- The fixed rubbing face of a spring-applied holding brake.
- Datum: the shaft's line and the rubbing face.
- A friction disc presses on it with 200 N, on a ring from 41 to 49 mm across.
- The brake holds up to 3.2 N m on two faces, so this one takes 1.6 N m.
- Three M3 screws on a 55 mm circle, 120 degrees apart, hold it against spacers 4.9 mm across. Screw heads are 5.5 mm across and 3 mm high.
- A hub turns through the middle, 18.5 mm across at most.
- A cover with a 74 mm bore closes the space 6.5 mm behind the rubbing face. Its four M3 screws run past the plate on a 66 mm circle, the nearest 12.5 degrees round from one of the plate's own screws.
- The brake gap is only 0.15 mm, so the face must be flat.
- Dry, dusty, warm; 1,200 a year.

Flatness matters most, as any warp eats into a 0.15 mm gap. I laser-cut the plate from S235, which needs no tool, and grind both faces. Blackening adds no thick coat, but it protects little without oil, and oil on the rubbing face would cost the brake its grip. So the plate is blackened without oil and degreased before it is fitted; in this dry space that is enough.

The ring runs from 39 to 52 mm across, so the friction ring lies fully on it with 1 mm to spare inside and 1.5 mm outside. The large hole clears the hub.

Only three ears of 4 mm radius reach out to the screws; a full disc of that size would add metal that nothing rubs on, and its rim would touch the cover's screws. The ears clear them by 3 mm. Each ear carries 67 N of spring force and 1.6 N m / (3 x 27.5 mm) = 19 N sideways. Fillets of 2 mm ease the corners where ears meet ring.

At 2.8 mm thick, plate and screw heads take 5.8 of the 6.5 mm behind the face.

The model, in CadQuery:

```python
"""Counter plate."""

import math
import cadquery as cq

TOP = 90
CLEARANCE = {3: 3.4, 4: 4.5}  # ISO 273 medium
SCREW_M = 3
BRAKE_CIRCLE = 55
BRAKE_SCREW_ANGLES = [TOP + 70 + 120 * k for k in range(3)]
PLATE_T = 2.8
COUNTER_D, COUNTER_BORE, COUNTER_EAR_R, COUNTER_FILLET = 52, 39, 4, 2


def polar(r, angle):
    return r * math.cos(math.radians(angle)), r * math.sin(math.radians(angle))


def circle_of(diameter, angles):
    return [polar(diameter / 2, a) for a in angles]


def is_ear_corner(edge):
    c = edge.Center()
    return abs(math.hypot(c.x, c.y) - COUNTER_D / 2) < 0.01 and abs(c.y) > 0.01


screws = circle_of(BRAKE_CIRCLE, BRAKE_SCREW_ANGLES)

result = (
    cq.Workplane("XY")
    .circle(COUNTER_D / 2)
    .circle(COUNTER_BORE / 2)
    .extrude(PLATE_T)
    .pushPoints(screws)
    .circle(COUNTER_EAR_R)
    .extrude(PLATE_T)
    .edges("|Z")
    .filter(is_ear_corner)
    .fillet(COUNTER_FILLET)
    .pushPoints(screws)
    .circle(CLEARANCE[SCREW_M] / 2)
    .cutThruAll()
)
```
